In each blade grip of a rotor, a stack of disc springs pushes against a thrust ball bearing. The last disc touches only with its inner edge, well inside the circle of balls. Design the piece between them.
- Shaft through it: 24.98 mm.
- Disc: bore 25.4 mm, outside 50 mm.
- Bearing washer: bore 26 mm, outside 42 mm, 3.5 mm thick; balls on a 33.5 mm circle.
- From the stack's far seat to the bearing there are 56 mm with the grip shut, and the stack must then stand 50.6 mm long.
- Load: 3.2 kN with the grip shut, 11.9 kN with it open, cycling at every start.
- It twists 12° with the springs.
- Greased; 100 a year.

Without this ring the disc's edge would press on the thin bearing washer inside its balls and dish it. The ring has to carry the force outward, so it is thick and reaches past the ball circle: 36 mm outside against 33.5.

Its thickness follows from the spring's length, 56 - 50.6 = 5.4 mm, and so sets the preload. The bore of 25.2 mm lets it turn freely on the shaft.

The disc bears on a narrow line at up to 11.9 kN, while the other face spreads the same force to about 28 MPa. The ring is therefore turned from 42CrMo4, hardened against that line contact, and ground on both faces so that the balls share the load. Edges are broken by 0.2 mm. At the bore a chamfer would be wrong: the flat face would start only at 25.2 + 2 × 0.2 = 25.6 mm, so the disc's 25.4 mm edge would lie over the chamfer, 0.1 mm short of the face all round, and the load would come on the chamfer's corner. A smaller chamfer wouldn't cure this, since the disc can sit (25.4 - 24.98) / 2 = 0.21 mm off the shaft's centre, and its edge would then still pass the face on one side. The bore therefore has smooth roundings of 0.2 mm radius, at both ends so that the ring can go in either way round; wherever the disc sits, it bears on the face or the rounding and on no corner. The roundings are turned last, with a CBN tip, because grinding the faces after them would cut a corner back into them.

The model, in build123d:

```python
"""Thrust ring. Carries the last disc's inner edge out to the thrust bearing's balls, and turns with the spring. Hardened, both faces ground"""

import math
from build123d import *

THRUST_RING = (25.2, 36, 5.4)


def outline(*corners):
    """A face through corners (x, y), or (x, y, radius) where one is rounded."""
    points, path = [Vector(c[0], c[1]) for c in corners], []
    for k, corner in enumerate(corners):
        p = points[k]
        a, b = (points[k - 1] - p).normalized(), (points[(k + 1) % len(points)] - p).normalized()
        if len(corner) > 2 and corner[2]:
            half = math.acos(a.dot(b)) / 2
            run = corner[2] / math.tan(half)
            path.append((p + a * run, p + (a + b).normalized() * corner[2] * (1 / math.sin(half) - 1), p + b * run))
        else:
            path.append((p,))
    edges = []
    for here, after in zip(path, path[1:] + path[:1]):
        edges += [Edge.make_three_point_arc(*here)] if len(here) > 1 else []
        edges += [Edge.make_line(here[-1], after[0])] if (here[-1] - after[0]).length > 1e-5 else []
    return Face(Wire(edges))


def turned(profile, plane=Plane.XY, mode=Mode.ADD):
    """Revolves corners (radius, height) about the plane's normal."""
    revolve(plane * (Plane.XZ * outline(*profile)), Axis(plane.origin, plane.z_dir), mode=mode)


def ring(bore, d, low, high, edge=0):
    inner = [(bore / 2, high - edge), (bore / 2, low + edge)] if bore else []
    lips = ([(bore / 2 + edge, low)], [(bore / 2 + edge, high)]) if edge and bore else ([], []) if bore else ([(0, low)], [(0, high)])
    outer = [(d / 2 - edge, low), (d / 2, low + edge), (d / 2, high - edge), (d / 2 - edge, high)] if edge else [(d / 2, low), (d / 2, high)]
    return lips[0] + outer + lips[1] + inner


def thrust_ring_profile(stock=0):
    bore, d, thick = THRUST_RING
    rounding = 0 if stock else 0.2  # at the bore, where the disc bears; turned after the faces are ground
    _, *outside, _ = ring(0, d, -stock, thick + stock, 0.2 + stock)
    return [(bore / 2, -stock, rounding), *outside, (bore / 2, thick + stock, rounding)]


with BuildPart() as part:
    turned(thrust_ring_profile())

result = part.part
```
